A robot thumb swings 90° on an M8 bolt between two lugs of the palm, 22.6 mm apart, and this part joins that bolt to the thumb's first hinge. From the bolt's axis at mid gap, the hinge's 3 mm pin is 54 mm out and 1 mm down, square to the bolt; the next link's fork is 8.6 mm wide and points outward, 11° up. Two 0.8 mm lines arrive at mid gap from 13 mm away, the closing one aimed at the bolt's axis and the opening one 5 mm beside it. They must work the swing both ways and then go on to the hinge, 2 mm on its palm side and 4.2 mm behind. The closing line pulls up to 119 N, and a palm post 8 mm beside the centre plane, on the side from which the lines come, reaching 14 mm out, ends the swing with the thumb about square to them. A cover's screw enters the other side, 33 mm out and 13 mm down. Make 50 yearly.

The two lines have to turn the part and still run on to the hinge, so they need a round path about the bolt. I print that path into the part: a ring 10.6 mm across in a 5 mm high groove, giving the lines a lever of about 5.7 mm while they lie on it. The bolt backs the ring's 1.2 mm wall.

From the groove, two straight 1.8 mm holes lead to the hinge, with rounded mouths where the lines bend. The part is printed in ABS upside down, with supports from the bed only, so none fill these passages. Both hinge bores are redrilled.

The root is 22 mm high, with 0.3 mm of play at each lug. The body is 16 mm thick, so its flat side meets the post at 8 mm. There the closing line has lifted off the ring and runs straight to its hole, about 7 mm from the bolt's axis, so at full pull the post bears about 119 × 7/14 = 60 N. An 8 mm tongue fits the fork, and the body is deepened below to hold the cover's screw.

The part in build123d (millimetres):

```python
"""Thumb base. The origin is on the bolt's axis, 9 mm below mid gap; z is up, the thumb points along -x and the post is on the -y side."""

import math
from build123d import *

LEAD_IN = 0.4
PILOT = 2.3
BOLT_BORE = 8.2
CHANNEL_D = 1.8
BENT_LIP = (4, 50)
SMALL_LIP = (1.5, 50)
PALM_BEVEL = 1.5
SHEAVE_D = 10.6
THUMB_ROOT = (-2, 20)
THUMB_GROOVE = 5
LINK_W = 16
LINK_R = 6.5
SHOULDER = 8
TONGUE_W, GROOVE_W, RING_R = 8, 2.4, 5.6
WAY_X, WAY_LIP = {1: 2, -1: -4.2}, {1: BENT_LIP, -1: SMALL_LIP}  # closing and opening tendon
PIN_BORE = 3.2
THUMB_PIN, THUMB_OPEN = (-54, 8), -79
BALL_SCREW = (-33, -4)


def rod(start, way, d, length, mode=Mode.ADD):
    add(Solid.make_cylinder(d / 2, length, Plane(start, z_dir=way)), mode=mode)


def bore(start, way, d, depth, mouth=0.0, far=0.0):
    """A hole from start along way, with a 45 degree lead-in or countersink at its mouth and at its far end."""
    r = d / 2
    near = [(r + mouth, 0), (r, mouth)] if mouth else [(r, 0)]
    end = [(r, depth - far), (r + far, depth)] if far else [(r, depth)]
    section = Face(Wire.make_polygon([(u, 0, w) for u, w in [(0, 0), *near, *end, (0, depth)]]))
    add(Plane(start, z_dir=way).location * Solid.revolve(section, 360, Axis.Z), mode=Mode.SUBTRACT)


def fairlead(start, way, d, depth, mouth=None, far=None):
    """A hole for a tendon, belled out at either end by a lip of a radius and an angle."""
    def lip(z, inward, shape):
        radius, angle = shape
        return [Vector(d / 2 + radius - u, 0, z + inward * (polar(radius, angle)[1] - w)) for u, w in (polar(radius, a) for a in (angle, angle / 2, 0))]
    near = lip(0, 1, mouth) if mouth else [Vector(d / 2, 0, 0)]
    end = lip(depth, -1, far)[::-1] if far else [Vector(d / 2, 0, depth)]
    edges = [*Wire.make_polygon([end[-1], (0, 0, depth), (0, 0, 0), near[0]], close=False).edges(), Edge.make_line(near[-1], end[0])]
    section = Face(Wire(edges + [Edge.make_three_point_arc(*arc) for arc in (near, end) if len(arc) == 3]))
    add(Plane(start, z_dir=way).location * Solid.revolve(section, 360, Axis.Z), mode=Mode.SUBTRACT)


def slab(axis, outline, span):
    """The outline, on the other two axes in their order, drawn along one axis."""
    at = {"x": lambda u, v, w: (w, u, v), "y": lambda u, v, w: (u, w, v), "z": lambda u, v, w: (u, v, w)}[axis]
    return Solid.extrude(Face(Wire.make_polygon([at(u, v, span[0]) for u, v in outline])), at(0, 0, span[1] - span[0]))


def box(x, y, z):
    return slab("z", [(x[0], y[0]), (x[1], y[0]), (x[1], y[1]), (x[0], y[1])], z)


def point(frame, x=0.0, y=0.0, z=0.0):
    return (frame * Pos(x, y, z)).position


def heading(frame, x=0.0, y=0.0, z=1.0):
    return (point(frame, x, y, z) - frame.position).normalized()


def polar(r, degrees):
    return r * math.cos(math.radians(degrees)), r * math.sin(math.radians(degrees))


def tongue(frame, cam=0.0):
    """Adds a hinge's tongue about the pin at frame, slotted down to the ring that the tendons run over; cam draws both out toward the pad."""
    def disc(r):
        round_one = Solid.make_cylinder(r, TONGUE_W, Plane((0, -TONGUE_W / 2, 0), z_dir=(0, 1, 0)))
        return round_one + box((0, cam), (-TONGUE_W / 2, TONGUE_W / 2), (-r, r)) + Pos(cam, 0, 0) * round_one if cam else round_one
    blade = disc(LINK_R) + box((-LINK_R, LINK_R), (-TONGUE_W / 2, TONGUE_W / 2), (-SHOULDER, 0))
    add(frame * (blade - (box((-9, 9), (-GROOVE_W / 2, GROOVE_W / 2), (-9, 9)) - disc(RING_R))))
    bore(point(frame, 0, -TONGUE_W / 2), heading(frame, 0, 1, 0), PIN_BORE, TONGUE_W, 0.3, 0.3)


THUMB_KNUCKLE = Pos(THUMB_PIN[0], 0, THUMB_PIN[1]) * Rot(0, THUMB_OPEN, 0)
THUMB_TENDON_Z = sum(THUMB_ROOT) / 2


def thumb_base_outline(grow=0.0):
    low, high = THUMB_ROOT
    ends = [point(THUMB_KNUCKLE, x, 0, -SHOULDER) for x in (LINK_R + grow, -LINK_R - grow)]
    return [(0, low - grow), (0, high + grow), (-30, high + grow), (-39, high - 2 + grow), *[(p.X, p.Z) for p in ends], (-41 - grow, -7.5 - grow), (-22, -9 - grow), (-12 + grow, low - grow)]


def thumb_base_way(side):
    """Straight, from the groove round the bolt to the knuckle."""
    return [Vector(-LINK_W / 2, 0 if side > 0 else SHEAVE_D / 2, THUMB_TENDON_Z), point(THUMB_KNUCKLE, WAY_X[side], 0, -SHOULDER)]


half, (low, high) = LINK_W / 2, THUMB_ROOT
with BuildPart() as base:
    add(slab("y", thumb_base_outline(), (-half, half)))
    chamfer([e for e in base.faces().filter_by(Axis.Y).edges() if e.center().X < -1], PALM_BEVEL)
    rod((0, 0, low), (0, 0, 1), LINK_W, high - low)
    z0, z1 = THUMB_TENDON_Z - THUMB_GROOVE / 2, THUMB_TENDON_Z + THUMB_GROOVE / 2
    sheave = Solid.make_cylinder(SHEAVE_D / 2, THUMB_GROOVE + 1, Plane.XY.offset(z0)) + Solid.make_cone(half - 0.2, SHEAVE_D / 2, 2.5, Plane.XY.offset(z0 - 2.5))
    add(box((-half, 10), (-10, 10), (z0 - 2.5, z1)) - sheave, mode=Mode.SUBTRACT)  # leaves the ring that the tendons run over
    bore((0, 0, low), (0, 0, 1), BOLT_BORE, high - low, LEAD_IN, LEAD_IN)
    tongue(THUMB_KNUCKLE)
    bore((BALL_SCREW[0], half, BALL_SCREW[1]), (0, -1, 0), PILOT, 11, LEAD_IN)
    for side in (-1, 1):
        start, end = thumb_base_way(side)
        way = (end - start).normalized()
        fairlead(start - way * 0.4, way, CHANNEL_D, (end - start).length + 1, WAY_LIP[side], WAY_LIP[side])

result = base.part
```
